Where the nose of our survey drone's pod is bonded to the middle shell, the top is cut away for a hatch. We need a frame that keeps the section in shape there. The nose and its load weigh about 2 kg and see 8 g along the pod at launch.

Datum: x from the pod's middle, z up from the floor. The frame is bonded into a seat about 198 mm wide at z 274, with its bottom at z 206; the seat is 8 mm long, with a shoulder at its front. The top must stay below z 347, under the hatch.

The camera's cradle stands on rubber, 7 mm behind that shoulder. It is 114 mm wide at z 274 to 277, carries an 86 mm wide camera up to z 345, and swings up to 6 mm. Leads pass at x ±84, between z 267 and 292. Make 60 a year, for outdoor use.

A closed bulkhead would be stiffest, but the cradle swings 6 mm, and behind a 4 mm frame it has only 3 mm before it would strike. So the frame becomes a U: an opening 140 mm wide, which leaves 13 mm on each side of the cradle and runs out through the top.

What remains is a keel about 16 mm deep and two legs some 29 mm wide at z 274, which narrow to about 13.5 mm at the top. The opening's lower corners have a 45 mm radius, so the legs run into the keel without a sharp notch. Each leg has an upright slot of 44 x 10 mm at x ±84 for the leads, which leaves 9 mm of wood on its inner side.

I cut it by laser from 4 mm birch plywood. The wood is light, takes glue well once the laser's char is sanded off the edge, and fills half the seat's length. For outdoor use the plywood must be exterior-glued, and all that the bond leaves bare is sealed with thin epoxy. The outline follows the seat with a 0.15 mm glue line all round.

The part in build123d (millimetres):

```python
"""Nose frame."""

import math
from bisect import bisect
from functools import cache
from itertools import accumulate, pairwise
from build123d import *

CUT = Mode.SUBTRACT
FAR = 600  # beyond any piece
BOND = 0.15  # glue line
NOSE_Y, POD_END, BELLY_Z, POD_WALL = -665, 470, 199, 1.5
NOSE_JOINT = -300
COWL_JOINT = 343
POD_ROWS = [  # y, half width, belly, widest line, top, fullness above and below, lean of the flanks, dome
    (NOSE_Y, 0, 296, 296, 296, 2, 2, 0, 0),
    (-630, 42, 260, 294, 338, 2, 2.3, 0, 0),
    (-582, 65, 241, 291, 364, 2, 2.5, 0, 0),
    (-555, 72, 234, 289, 373, 2, 2.6, 0, 13),
    (-520, 79, 227, 287, 381, 2.1, 2.6, 0, 21),
    (-440, 90, 216, 281, 391, 2.2, 2.6, 0, 26),
    (-350, 99, 206, 276, 393, 2.3, 2.6, 0, 24),
    (-260, 104, 201, 273, 390, 2.5, 2.6, 0, 13),
    (-180, 105, BELLY_Z, 272, 384, 2.9, 2.6, 2, 0),
    (-90, 105, BELLY_Z, 272, 376, 4.5, 2.6, 8, 0),
    (0, 105, BELLY_Z, 272, 367, 10, 2.6, 16, 0),
    (60, 105, BELLY_Z, 272, 364, 10, 2.6, 16, 0),
    (200, 100, BELLY_Z, 276, 360, 10, 2.8, 10, 0),
    (275, 96, BELLY_Z, 280, 359, 10, 3, 7, 0),
    (310, 95, BELLY_Z, 282, 360, 10, 3, 6, 0),
    (COWL_JOINT, 94, BELLY_Z, 284, 365, 10, 3, 5, 0),
    (410, 91, 212, 290, 365, 10, 3, 6, 0),
    (POD_END, 86, 235, 295, 360, 10, 3, 7, 0),
]
DOME_SHARE = 0.72  # of the pod's width
SEAM_W = 1
SEAM_DEEP = 0.4
HATCH_RIM = [(-630, 353), (-573, 350), (-493, 346), (-380, 345), (-295, 350), (-236, 359), (-192, 372)]  # y, z
HATCH_FLANGE = 2.2
FRAME_T = 4


def cos(angle):
    return math.cos(math.radians(angle))


def sin(angle):
    return math.sin(math.radians(angle))


def both(points):
    """Each point and its twin across the middle."""
    return [(side * p[0], *p[1:]) for p in points for side in (1, -1)]


def smooth(xs, ys, x):
    """The value at x on a curve that passes through (xs, ys) and never overshoots them."""
    h = [b - a for a, b in pairwise(xs)]
    rate = [(b - a) / d for (a, b), d in zip(pairwise(ys), h)]
    inner = [3 * (g + d) / ((g + 2 * d) / p + (2 * g + d) / q) if p * q > 0 else 0 for (p, q), (g, d) in zip(pairwise(rate), pairwise(h))]
    slope = [rate[0], *inner, rate[-1]]
    k = min(max(bisect(xs, x) - 1, 0), len(h) - 1)
    t = (x - xs[k]) / h[k]
    return (1 + 2 * t) * (1 - t) ** 2 * ys[k] + t * (1 - t) ** 2 * h[k] * slope[k] + t * t * (3 - 2 * t) * ys[k + 1] + t * t * (t - 1) * h[k] * slope[k + 1]


def steps(a, b, step):
    count = max(round((b - a) / step), 3)
    return [a + (b - a) * k / count for k in range(count + 1)]


@cache
def pod_points(y):
    """The upper and the lower quarter of the pod's section, as (x, z) from the widest line to the middle."""
    along = [math.sqrt(row[0] - NOSE_Y) for row in POD_ROWS]
    half, belly, mid, top, above, below, lean, dome = (smooth(along, [row[i] for row in POD_ROWS], math.sqrt(y - NOSE_Y)) for i in range(1, 9))
    quarters = []
    for high, power, lean, dome, count in ((top - mid, above, lean, dome, 14), (belly - mid, below, 0, 0, 6)):
        fine = []
        for angle in steps(0, 90, 0.45):
            r = (cos(angle) ** power + sin(angle) ** power) ** (-1 / power)
            x = (half - lean * (r * sin(angle)) ** 2) * r * cos(angle)
            fine.append(Vector(x, mid + high * r * sin(angle) + dome * max(1 - (x / (DOME_SHARE * half)) ** 3, 0) ** 1.3))
        run = [0, *accumulate((b - a).length for a, b in pairwise(fine))]
        spots = [(min(bisect(run, s), len(run) - 1) - 1, s) for s in steps(0, run[-1], run[-1] / count)]
        quarters.append([fine[i] + (fine[i + 1] - fine[i]) * ((s - run[i]) / (run[i + 1] - run[i])) for i, s in spots])
    return quarters


def pod_section(y, depth=0, seam=False):
    """The pod's outline at y, so far under the skin, or with the seam's groove."""
    edges, widest = [], pod_points(y)[0][0]
    groove = seam * min(widest.X / 40, 1)  # it fades at the nose's tip
    for here, before, after, way in zip(pod_points(y), pod_points(y - 0.1), pod_points(y + 0.1), (1, -1)):
        normals = [Vector(1, 0), *(Vector(b.Y - a.Y, a.X - b.X).normalized() * way for a, b in zip(here, here[2:])), Vector(0, way)]
        inside = [p - n * depth * math.hypot(1, (b - a).dot(n) / 0.2) for p, n, a, b in zip(here, normals, before, after)]
        inside[0] += Vector(0, way * groove * SEAM_W / 2)
        points = [Vector(p.X, y, p.Y) for p in inside] + [Vector(-p.X, y, p.Y) for p in inside[-2::-1]]
        up = Vector(0, 0, way * (points[1] - points[0]).length)
        edges.append(Edge.make_spline(points, [up, -up], parameters=list(range(len(points))), scale=False))
        if seam:
            edges += [Edge.make_line(end, (side * (widest.X - groove * SEAM_DEEP), y, widest.Y)) for end, side in ((points[0], 1), (points[-1], -1))]
    return Wire(edges)


def rim_z(y):
    return smooth(*zip(*HATCH_RIM), y)


NOSE_FRAME_TOP = rim_z(NOSE_JOINT) - HATCH_FLANGE - 0.4
LIP_IN = 2 * POD_WALL + BOND


def frame_outline(at, depth, bottom, top):
    """A frame's blank, as x and z of the pod."""
    with BuildSketch() as blank:
        add(Plane.XZ.offset(-at).to_local_coords(Face(pod_section(at, depth + BOND))))
        with Locations((0, (bottom + top) / 2)):
            Rectangle(FAR, top - bottom, mode=Mode.INTERSECT)
    return blank.sketch


@cache
def make_nose_frame():
    with BuildPart() as frame:
        with BuildSketch():
            add(frame_outline(NOSE_JOINT, LIP_IN, 0, NOSE_FRAME_TOP))
            with Locations((0, 322)):
                RectangleRounded(140, 200, 45, mode=CUT)
            with Locations(*both([(84, 280)])):
                SlotOverall(44, 10, rotation=90, mode=CUT)
        extrude(amount=FRAME_T, dir=(0, 0, 1))
    return frame.part


result = make_nose_frame()
```
